At the tail of a gripper's finger, this part runs on a hardened steel wedge and takes its thrust, 334 N at full grip. It turns on a hardened 3 mm pin in a fork 4.2 mm wide. The fork's end is rounded to 3.2 mm radius about the pin, and the fork's floor lies 5.5 mm from the pin's centre. Only the part may touch the wedge, never the fork. Each gripper has two, so 600 a year are needed.

To keep the fork off the wedge, the roller must stand proud of its 3.2 mm radius. At 7 mm diameter it does so by 0.3 mm, and it still clears the fork's floor by 2 mm.

The width is 4 mm, which leaves 0.2 mm of side play. Chamfers of 0.3 mm at the edges leave a 3.4 mm line of contact, where 334 N gives a pressure of about 1,000 MPa. That needs a fully hard surface, so the roller is of bearing steel 100Cr6: turned, hardened, then ground inside and out.

The bore is 3.1 mm, which runs freely on the pin. Spread over pin diameter and bore length, the load there is 334/(3 x 4) = 28 MPa, low enough for a plain bore, so no needles are needed. The wall is almost 2 mm thick.

The part in build123d (millimetres):

```python
"""Roller."""

import math
from build123d import *

ROLLER_D = 7
ROLLER_W = 4


def revolved(profile, mode=Mode.ADD):
    """Turns (radius, z) points about z; a third number rounds that corner."""
    with BuildSketch(Plane.XZ) as section:
        Polygon(*[p[:2] for p in profile], align=None)
        for r, z, radius in [p for p in profile if len(p) > 2]:
            fillet(corners(section, [(r, z)]), radius)
    revolve(section.sketch, Axis.Z, mode=mode)


def corners(sketch, spots):
    return [v for v in sketch.vertices() if any(math.hypot(v.X - x, v.Y - y) < 0.01 for x, y in spots)]


def sleeve_profile(bore, outside, length, edge=0.4):
    a, b = bore / 2, outside / 2
    return [(a, 0), (b - edge, 0), (b, edge), (b, length - edge), (b - edge, length), (a, length)]


JAW_ROLLER = sleeve_profile(3.1, ROLLER_D, ROLLER_W, 0.3)
profile = JAW_ROLLER

with BuildPart() as piece:
    revolved(profile)

result = piece.part
```
